- Top and four sides of the lid of a vacuum packaging machine, moved by one hand.
- Datum: rim plane and lid centre. A gasket ring, 510 × 540 mm outside, fits within the walls.
- Separate round corner pieces join the sides 20 mm from each corner.
- Ribs stand inside: two from front to rear, 65 mm to each side of the centre, and four from the side walls. A flat frame backs the gasket.
- Front and rear walls each take two pivot pins with 11.9 mm spigots, 113 mm to each side, 38 mm up. The rear wall also takes a hose union (16.9 mm, central, 38 mm up) and two cable bushes (10 mm, 25 mm to each side, 56 mm up).
- Heater fittings reach 92 mm up, 195 mm to front and rear of the centre.
- Room: 520 × 575 mm outside. The rim swings up to 310 mm below a shelf.
- Load: 0.101 N/mm² on 490 × 520 mm, 26 kN, 500,000 times.
- Salt, daily wiping.
- 600 a year.

Twenty-six kilonewtons on a lid that one hand moves calls for shape rather than thickness. For a flat 3 mm top across 510 mm, the formula for small sags gives 0.287 × 0.101 × 510²/3² = 840 MPa, but also 0.0444 × 0.101 × 510⁴/(200,000 × 3³) = 56 mm of sag, far beyond the range where it holds. Such a top would dish instead, and drag the walls inward. So the roof slopes in two steps. The walls rise 83 mm, then the sheet climbs to 132 mm at 77 mm from the edge, and to a flat crown at 153 mm. Each fold stiffens the sheet beside it, and the ribs divide the rest. The peak stress is estimated at 80 MPa, still to be tested.

The slopes also leave ample height over the heater fittings, and the crown stays well below the shelf.

The part is a cross, laser-cut from 3 mm stainless steel 304. Each arm is folded three times on the brake, with 6 mm inner radius. Leaving out the corners makes this possible, as a brake cannot form a round corner. It also puts the welds 20 mm away from the corners.

The holes for pins, union and bushes are 12, 17 and 10.2 mm, cut with the blank.

CAD program (CadQuery, mm):

```python
"""Lid shell."""

import math
import cadquery as cq

SHAFT_X = 113
LID_W = 516
LID_D = 546
LID_T = 3  # with ribs and rim 80 MPa and 0.5 of sag under full vacuum
LID_PROFILE = ((0, 83), (77, 132), (163, 153))  # inset and height of eave, crease and crown
LID_BEND_R = 9
LID_SEAM = 20  # from each corner to the butt welds of its strip, which are ground flush
LID_PIN_Z = 38
LID_PIN_HOLE_D = 12
UNION_HOLE_D = 17
FEED_X = 25
FEED_Z = 56
FEED_HOLE_D = 10.2
REAR = (0, 1, 0)
UP = (0, 0, 1)
BOTH = (-1, 1)


def drill(diameter, depth, points):
    """Cylinders from the rear face towards the front, at each x and z."""
    return (
        cq.Workplane("XZ", origin=(0, LID_D / 2, 0))
        .pushPoints(points)
        .circle(diameter / 2)
        .extrude(depth)
    )


def symmetric(half):
    """Half an outline, continued by its mirror image."""
    return half + [(-x, y) for x, y in half[::-1]]


def beside(points, distance):
    """The polyline that runs at a distance to the left of points."""
    points = [cq.Vector(*p) for p in points]
    normals = [cq.Vector(*UP).cross((b - a).normalized()) for a, b in zip(points, points[1:])]
    return [
        (p + (a + b) * (distance / (1 + a.dot(b)))).toTuple()[:2]
        for p, a, b in zip(points, normals[:1] + normals, normals + normals[-1:])
    ]


def bent_block(section, width, radius):
    """A solid block under the section, with its bends rounded."""
    return (
        cq.Workplane("XZ")
        .polyline(section)
        .close()
        .extrude(width / 2, both=True)
        .edges("|Y and (not <Z)")
        .fillet(radius)
    )


def lid_flats(below=0):
    """Inset, height and slope at both ends of each flat of the lid's outside, from the rim up to the edge of the crown."""
    points = [(0, -below), *LID_PROFILE]
    slopes = [math.atan2(b[1] - a[1], b[0] - a[0]) for a, b in zip(points, points[1:])] + [0]
    ends = [(*points[0], slopes[0])]
    for (inset, z), before, after in zip(points[1:], slopes, slopes[1:]):
        setback = LID_BEND_R * math.tan((before - after) / 2)
        ends += [
            (inset - setback * math.cos(before), z - setback * math.sin(before), before),
            (inset + setback * math.cos(after), z + setback * math.sin(after), after),
        ]
    return ends


def lid_seams(span):
    """Half the width of a folded side at each of those places; across a bend it stays the same."""
    return [span / 2 - LID_SEAM - inset for inset in (0, *(inset for inset, _ in LID_PROFILE for _ in BOTH))]


def lid_arch(span, width):
    """The room that two opposite sides and the crown take, with flanks square to the sheet."""
    sections = []
    for side in (1, -1):
        for (inset, z, slope), half in list(zip(lid_flats(1), lid_seams(width)))[::side]:
            onward = (-math.cos(slope), 0, side * math.sin(slope))
            plane = cq.Plane((side * (span / 2 - inset), 0, z), REAR, onward)
            sections.append(cq.Workplane(plane).center(0, LID_T / 2).rect(2 * half, 3 * LID_T).val())
    return cq.Workplane(obj=cq.Solid.makeLoft(sections, True))


def folded_sides(span, width):
    """Two opposite sides and the crown, folded from one sheet that spans x."""
    section = symmetric([(span / 2 - inset, z) for inset, z in ((0, 0), *LID_PROFILE)])
    return (
        bent_block(section, width, LID_BEND_R)
        .cut(bent_block(beside(section, LID_T), width, LID_BEND_R - LID_T))
        .intersect(lid_arch(span, width))
    )


result = (
    folded_sides(LID_D, LID_W)
    .rotate((0, 0, 0), UP, 90)
    .union(folded_sides(LID_W, LID_D))
    .cut(drill(LID_PIN_HOLE_D, LID_D, [(s * SHAFT_X, LID_PIN_Z) for s in BOTH]))
    .cut(drill(UNION_HOLE_D, LID_T, [(0, LID_PIN_Z)]))
    .cut(drill(FEED_HOLE_D, LID_T, [(s * FEED_X, FEED_Z) for s in BOTH]))
)
```
